- Keeps a microplate in a nest that is turned upside down, without power. Upright, a fixed cam releases it.
- Datum: nest middle and floor; x right, y back, z out of the nest.
- Pivot: shoulder screw 4 mm thick, 6 mm long, at x -10, y 52, over a 0.5 mm shim.
- Plate: 127.76 x 85.48 mm, corner radius 3 mm, 0.55 N; clamped, its middle is at x 0.84, y -0.88. It must be pushed at the rear left corner, under undercut posts at front and right. Grip: about 11 N.
- Spring: at x -46, 17 mm free, 1.9 N/mm, rear end fixed at y 66.
- Cam roller: 10 x 7 mm, M3 stud along x; clamped, its middle is at x 26, y 69.8, z 3.1. The cam pushes it 2.2 mm forward. It dips into a slot in the nest's floor, x 20 to 32, open from y 61 to the back.
- Rear nest posts end at y 48.1, and the left one spans x -58 to -47; the posts on the left side end at y 33. The spring's seat, x -52 to -40, starts at y 60; a fixed block starts at y 77.
- 150 a year.

A two-armed lever lets one spring clamp and one cam release: the left arm pushes the plate, and the tail on the right carries the roller. It is laser-cut from 5 mm stainless 304, with a reamed 4 mm pivot hole.

- **Pushing face:** it pushes at 30° to the plate's long side, which drives the flange under both the right and the front posts.
- **Grip:** the spring is squeezed 6 mm and gives 11.5 N. It acts 36 mm from the pivot and the plate's push about as far, so the corner gets about 11 N, twenty times the plate's weight.
- **Release:** 2.2 mm at the roller swings the lever about 4° and draws the face some 2.5 mm off the plate.
- **Left arm:** 5.2 mm wide, 1.7 mm behind the posts. Open, the spring gives 16 N; 16 N x 28 mm / 22.5 mm³ = 20 MPa.
- **Thickness:** 5 mm leaves 1 mm of metal on each side of the stud's M3 thread, and 0.5 mm of play on the shoulder.

CAD program (OpenSCAD, mm):

```openscad
// Gripper lever. x and y are from the nest's middle; z = 0 is the lever's underside, 0.6 mm above the nest's floor.

$fn = 96;

PLATE = [127.76, 85.48];
NEST = [128.4, 86.2];
POST_H = 6;
POST_T = 5;
LEAD_IN = 1.5;
// a pusher at the rear left corner seats the plate on the front and right posts
PLATE_R = 3;
PLATE_FLANGE = 2.41;
PUSH_ANGLE = 30;
DOVETAIL = tan(14);
ARM_T = 5;
LEVER_PIVOT = [-10, 52];
TAIL_X = 26;
ROLLER = [10, 7];
SEAT_L = 11;
SEAT_GAP = 5;
GRIPPER_BACK = 71;
BLOCK_Y = [77, 137];
CAM_H = 4.4;
CAM_LIFT = 2.2;
eps = 0.01;

// The middle of a plate that lies against the front and right posts, or so far under them.
function seated(under) =
    [(NEST[0] - PLATE[0]) / 2 + under, (PLATE[1] - NEST[1]) / 2 - under];

// The two ends of the face that bears on a plate's rear left corner.
function pusher(plate) =
    let (
        push = [cos(PUSH_ANGLE), -sin(PUSH_ANGLE)],
        touch = plate + [PLATE_R - PLATE[0] / 2, PLATE[1] / 2 - PLATE_R] - push * PLATE_R
    )
    [for (k = [-4.5, 4.5]) touch + [-push[1], push[0]] * k];

// Rounds the outer corners, then the inner ones.
module round_corners(r) {
    offset(r = -r) offset(delta = r)
        offset(r = r) offset(delta = -r)
            children();
}

// A hole down from the origin, open at both ends.
module drill(d, depth) {
    translate([0, 0, -depth - eps])
        cylinder(d = d, h = depth + 2 * eps);
}

TARGET_SEAT = seated((POST_H - LEAD_IN - PLATE_FLANGE) * DOVETAIL);
ROLLER_AT = [TAIL_X - ROLLER[1] / 2 - 1, BLOCK_Y[0] - CAM_H + CAM_LIFT - ROLLER[0] / 2, ARM_T / 2];

x = LEVER_PIVOT[0];
y = LEVER_PIVOT[1];
ends = pusher(TARGET_SEAT);
a = ends[0];
b = ends[1];
tail = ROLLER_AT[0];
roller = ROLLER_AT[1];
front = NEST[1] / 2 + POST_T + 1.7;
back = GRIPPER_BACK - SEAT_L - SEAT_GAP;

difference() {
    linear_extrude(ARM_T)
        round_corners(1.5)
            polygon([
                a, b, [b[0], front], [x - 8, front],
                [x - 4, y - 5.5], [x + 5, y - 5.5],
                [tail, y + 4], [tail, roller + 3.5], [tail - 7, roller + 3.5],
                [tail - 7, y + 10], [x - 3, y + 6], [x - 8, back],
                [a[0] - 6, back], [a[0] - 6, a[1]]
            ]);
    translate([x, y, ARM_T]) drill(4, ARM_T);
    translate(ROLLER_AT) rotate([0, 90, 0]) drill(3, 7);
}
```
